This beam closes one end of the welded base under a steel substation housing. Datum: the middle of its outer face, at the bottom; y runs inward, z up.

- Outside length 2,700, to the outer faces of the two side beams.
- The side beams are 160 high, with an outer web and 65 wide flanges turned inward, all 8 thick. Their ends may be cut to suit the corner.
- Wall posts and door stops are welded on top at z = 160, as far in as y = 61.
- The floor plate's edge stands at y = 65, from z = 152 to 155.
- On site it rests on concrete. In the crane lift it hangs from its corners with about 3 kN of end wall spread along it.
- Outdoors, over a damp cable pit.
- 600 a year.

The height and both ends are given, so I choose the section and the corner. A channel, 160 x 65 x 8, open inward, gives a flat outer face and a top flange that reaches 4 mm past the door stops' seats and ends at the floor's edge. A box section would trap water that no coating reaches.

Strength doesn't decide it. 3 kN spread over 2.7 m gives 1.0 kN m, and the channel's section modulus of about 100 cm3 turns that into 10 MPa. The 8 mm wall matches the side beams, so that web meets web and flange meets flange in the weld.

I saw both ends at 45 degrees. A square butt would leave one channel's open end showing at the corner, or need a notch; the mitre closes it with two saw cuts. The material is mild steel S235, which welds without fuss, and it is painted with the finished base. There are no holes.

The model, in build123d:

```python
"""Base beam end."""

from build123d import *

COMMON = Mode.INTERSECT
WIDTH = 2700
BASE_H = 160
BEAM_W = 65
BEAM_T = 8


def outline(points):
    area = sum(a[0] * b[1] - a[1] * b[0] for a, b in zip(points, [*points[1:], points[0]]))
    with BuildSketch() as sketch:
        Polygon(*(points if area > 0 else points[::-1]), align=None)
    return sketch.sketch


def channel(height, width, wall):
    return outline([(0, 0), (width, 0), (width, wall), (wall, wall), (wall, height - wall), (width, height - wall), (width, height), (0, height)])


def prism(sketch, axis, start, end, mode=Mode.ADD):
    """Extrudes a sketch along X (drawn in y, z), Y (drawn in x, z) or Z (drawn in x, y)."""
    low, high = sorted((start, end))
    plane = {"X": Plane.YZ.offset(low), "Y": Plane.XZ.offset(-high), "Z": Plane.XY.offset(low)}[axis]
    extrude(plane.location * sketch, high - low, dir=plane.z_dir, mode=mode)


def mitred_beam(length):
    prism(channel(BASE_H, BEAM_W, BEAM_T), "X", -length / 2, length / 2)
    prism(outline([(-length / 2, 0), (length / 2, 0), (0, length / 2)]), "Z", 0, BASE_H, COMMON)


with BuildPart() as part:
    mitred_beam(WIDTH)

result = part.part
```
